A mower's rotor carries free-swinging blades in pairs that form a Y. Both blades of a pair are the same piece; this is that piece.

- Each pair hangs on a hardened 16 mm sleeve, between lugs 7 mm apart. The sleeve's axis lies 68 mm from the rotor's.
- The rotor's tube has a 45 mm radius. A blade must be free to swing back when it meets a stone.
- A roller's surface passes 147 mm from the rotor's axis.
- Pairs stand 34.5 mm apart along the rotor, and no strip may stay uncut if one of the inner pairs is lost.
- 2,870 rpm, with about 42 m/s wanted at the tip.
- Grass, bramble, soil and stones. Users should get two lives from an edge set.
- 56 per machine: 16,800 a year.

At 16,800 a year a blanking die pays. The blade is blanked from 3 mm 42CrMo4, bent, hardened and then ground, so that the edges come last. This steel hardens through and stays tough against stones.

Two 3 mm shanks lie back to back in the 7 mm gap with play to swing. The hole is 16.5 mm. The shank's end reaches 17 mm beyond the hole's centre, and the tube is 23 mm away, so that end passes the tube freely.

The tip bends out by 40°. A pair then cuts 69 mm wide, twice the 34.5 mm spacing, so the two neighbours of a lost inner pair cover for it. The tips reach 140 mm radius, 7 mm short of the roller, which gives 42 m/s.

The 44 mm wide tip has a bevel along both sides, 5 mm wide, down to a 0.5 mm land. When one side is blunt, the pair is turned round.

The model, in build123d:

```python
"""Flail. One blade of a Y pair, with an edge on each side: when it is blunt, the pair is turned round.

The tip lies flat, toward +y; the origin is the middle of its root, on the outside of the bend, and not on the sleeve's axis."""

import math
from build123d import *

FLAIL_T, FLAIL_SHANK, FLAIL_TIP, FLAIL_W, FLAIL_BEND = 3, 28, 46, 44, 40  # 280 tip circle
SLEEVE_OD = 16


def path(points, closed=True):
    """Lines through the points, with an arc at each corner that has a radius."""
    spots, corners = [Vector(p[0], p[1]) for p in points], []
    for k, (point, spot) in enumerate(zip(points, spots)):
        if len(point) < 3 or not point[2]:
            corners.append([spot])
            continue
        back, on = (spots[k - 1] - spot).normalized(), (spots[(k + 1) % len(spots)] - spot).normalized()
        half = math.radians(back.get_angle(on)) / 2
        tangent, crown = point[2] / math.tan(half), point[2] / math.sin(half) - point[2]
        corners.append([spot + back * tangent, spot + (back + on).normalized() * crown, spot + on * tangent])
    edges = []
    for k, corner in enumerate(corners):
        if len(corner) == 3:
            edges.append(Edge.make_three_point_arc(*corner))
        following = corners[(k + 1) % len(corners)][0]
        if (closed or k < len(corners) - 1) and (following - corner[-1]).length > 1e-6:
            edges.append(Edge.make_line(corner[-1], following))
    return Wire(edges)


def area(points):
    return sum(a[0] * b[1] - b[0] * a[1] for a, b in zip(points, [*points[1:], points[0]])) / 2


def outline(points, mode=Mode.ADD):
    add(Face(path(points if area(points) > 0 else points[::-1])), mode=mode)


def discs(d, *centres, mode=Mode.ADD):
    with Locations(*[c[:2] for c in centres]):
        Circle(d / 2, mode=mode)


def holes(d, *centres):
    discs(d, *centres, mode=Mode.SUBTRACT)


def flange_plane(face, a, b, t, angle, radius):
    """The plane of the flange that a bend along a-b leads to: x along the bend, y away from it. The sheet lies to the right of a-b."""
    edge = Plane(face.from_local_coords(a), x_dir=face.from_local_coords(b) - face.from_local_coords(a), z_dir=face.z_dir)
    centre = Pos(0, 0, t + radius if angle > 0 else -radius)
    return Plane(edge.location * centre * Rot(angle, 0, 0) * centre.inverse()), edge, centre


def bend(face, a, b, t, angle, radius=None):
    """Adds a bend to the sheet's edge a-b, and gives the plane on which its flange is sketched."""
    flange, edge, centre = flange_plane(face, a, b, t, angle, radius or t)
    length = math.dist(a, b)
    section = Face(Wire.make_polygon([edge.from_local_coords(p) for p in [(0, 0, 0), (length, 0, 0), (length, 0, t), (0, 0, t)]]))
    add(Solid.revolve(section, abs(angle), Axis((edge.location * centre).position, edge.x_dir * math.copysign(1, angle))))
    return flange


FLAIL_ROOT = ((15, 0), (-15, 0), FLAIL_T, FLAIL_BEND, 8)
BEVEL_W, BEVEL_LAND = 5, 0.5

half = FLAIL_W / 2
with BuildPart() as flail:
    with BuildSketch():
        outline([(-15, 0), (15, 0), (half, 8), (half, FLAIL_TIP), (-half, FLAIL_TIP), (-half, 8)])
    extrude(amount=FLAIL_T)
    with BuildSketch(Plane.XZ):
        for s in (-1, 1):
            outline([(s * half, BEVEL_LAND), (s * half, FLAIL_T), (s * (half - BEVEL_W), FLAIL_T)])
    extrude(amount=-FLAIL_TIP, mode=Mode.SUBTRACT)
    with BuildSketch(bend(Plane.XY, *FLAIL_ROOT)):
        outline([(0, 0), (30, 0), (30, FLAIL_SHANK + 17, 15), (0, FLAIL_SHANK + 17, 15)])
        holes(SLEEVE_OD + 0.5, (15, FLAIL_SHANK))
    extrude(amount=FLAIL_T)

result = flail.part
```
